Design the removable top piece that holds the upper end of a robot column's front cover. With distances taken forward from the column's centre and sideways from its middle plane, a flange below offers M5 threads 122 mm forward, at 60 and 180 mm to each side. A 20 mm square bar, to which the cover is screwed, must hang underneath, centred 163.5 mm forward, by M6 screws 90 mm to each side. The cover is 366 mm wide, its face is 175 mm forward, and it weighs about 15 kg, half of which may hang here. Once this piece is off, the cover is lifted straight out. It sits indoors, almost 3 m up; 300 a year.

All the fixings lie in one plane and are reached from above, so a flat plate does the job and comes off without disturbing anything behind it.

It is laser-cut from 3 mm mild steel, 83 x 386 mm, and powder coated. It starts at the column's face, 100 mm forward, and ends at 183, so it overhangs the cover's face by 8 mm and each side by 10. Dirt falling from above then misses the cover's top edge.

Half the cover's weight, 75 N, acts about 52 mm in front of the M5 screws. That gives 3.9 N m, or about 7 MPa across the width left by their holes, so 3 mm is chosen for handling and flatness. Four 5.5 mm holes take the M5 screws and two 6.6 mm holes the bar's. The corners have 3 mm radii.

The model, in CadQuery:

```python
"""Head cap. Holds the top of the cover, and is screwed on from above."""

import cadquery as cq


def row(first, pitch, count):
    return [first + pitch * i for i in range(count)]


CLEAR = {3: 3.4, 4: 4.5, 5: 5.5, 6: 6.6, 8: 9, 10: 11, 12: 13.5, 16: 17.5}  # ISO 273 medium
COLUMN_D = 200
FACE_X = COLUMN_D / 2
SKIN_T = 1.5
BRACKET_T = 3
HEAD_PLATE_W = 386
HEAD_CAP_FRONT, HEAD_CAP_SCREWS = 183, [(122, y) for y in row(-180, 120, 4)]
COVER_X = 175
BAR_SIZE = 20
BAR_FIXINGS = (-90, 90)
BAR_X = COVER_X - SKIN_T - BAR_SIZE / 2


result = (
    cq.Workplane("XY")
    .center((FACE_X + HEAD_CAP_FRONT) / 2, 0)
    .rect(HEAD_CAP_FRONT - FACE_X, HEAD_PLATE_W)
    .extrude(BRACKET_T)
    .edges("|Z")
    .fillet(3)
    .faces(">Z")
    .workplane(origin=(0, 0, BRACKET_T))
    .pushPoints(HEAD_CAP_SCREWS)
    .hole(CLEAR[5])
    .faces(">Z")
    .workplane(origin=(0, 0, BRACKET_T))
    .pushPoints([(BAR_X, y) for y in BAR_FIXINGS])
    .hole(CLEAR[6])
)
```
